Two folding blades turn between a propeller hub and this part, which closes the hub from above. From the shaft's axis, the blade pivots lie 34 mm out on opposite sides, and four M4 screws sit on a 24 mm circle, at 45° to the line of the pivots. Each pivot is a bolt with a 6 mm shoulder that reaches 3.2 mm up into this part. The nut above must press on the part and not on the shoulder, since it sets the blade's friction through a washer of 18 mm underneath. A blade pulls outward with 2.8 kN at full thrust, half of it here. Both pivots must sit alike, or the propeller shakes. Rain and dust are normal. 18,000 a year.

The shoulder sets the thickness. At 4 mm the part stands 0.8 mm above it, so the nut always clamps the part. The shoulder then bears with 1,400 / (6 × 3) = 78 MPa, which suits 7075.

Round the pivots the ends have a radius of 11 mm. They cover the 18 mm washers with 2 mm to spare and leave 16 × 4 mm of metal beside the hole, which sees 22 MPa. The middle is a disc of 19 mm radius, so the screw holes keep 6.5 mm to the edge, which runs straight beside them. Straight tangents join the three circles without a notch.

It is a flat outline, so I cut it from sheet by laser. A laser-cut hole is too rough for a pivot, so the two pivot holes are drilled and reamed to 6.02 mm in a jig, which also keeps them evenly placed. Anodising protects the rest, with the pivot holes masked.

The model, in CadQuery:

```python
"""Propeller plate."""

import math
import cadquery as cq

CLEAR = {2.5: 2.9, 3: 3.4, 4: 4.5, 5: 5.5, 6: 6.6}  # clearance holes
PIVOT_D = 6
BLADE_PIVOT_X = 34
PROP_SCREW_R = 12
PROP_PLATE_T = 4
PROP_END_R = 11
PROP_MIDDLE_R = 19


def polar(r, angle):
    """The point r out along a heading."""
    a = math.radians(angle)
    return (r * math.cos(a), r * math.sin(a))


PROP_SCREWS = [polar(PROP_SCREW_R, 45 + 90 * k) for k in range(4)]
BLADE_PIVOTS = [(BLADE_PIVOT_X, 0), (-BLADE_PIVOT_X, 0)]


def prop_plate_outline(z):
    flank = math.degrees(math.acos((PROP_MIDDLE_R - PROP_END_R) / BLADE_PIVOT_X))
    (x0, y0), (x1, y1) = polar(PROP_MIDDLE_R, flank), polar(PROP_END_R, flank)
    end_x = BLADE_PIVOT_X + x1
    tip_x = BLADE_PIVOT_X + PROP_END_R
    return (
        cq.Workplane("XY", origin=(0, 0, z))
        .moveTo(x0, y0)
        .lineTo(end_x, y1)
        .threePointArc((tip_x, 0), (end_x, -y1))
        .lineTo(x0, -y0)
        .threePointArc((0, -PROP_MIDDLE_R), (-x0, -y0))
        .lineTo(-end_x, -y1)
        .threePointArc((-tip_x, 0), (-end_x, y1))
        .lineTo(-x0, y0)
        .threePointArc((0, PROP_MIDDLE_R), (x0, y0))
        .close()
    )


plate = (
    prop_plate_outline(0)
    .extrude(PROP_PLATE_T)
    .faces(">Z")
    .workplane(origin=(0, 0, 0))
    .pushPoints(PROP_SCREWS)
    .hole(CLEAR[4])
    .faces(">Z")
    .workplane(origin=(0, 0, 0))
    .pushPoints(BLADE_PIVOTS)
    .hole(PIVOT_D + 0.02)
)

result = plate
```
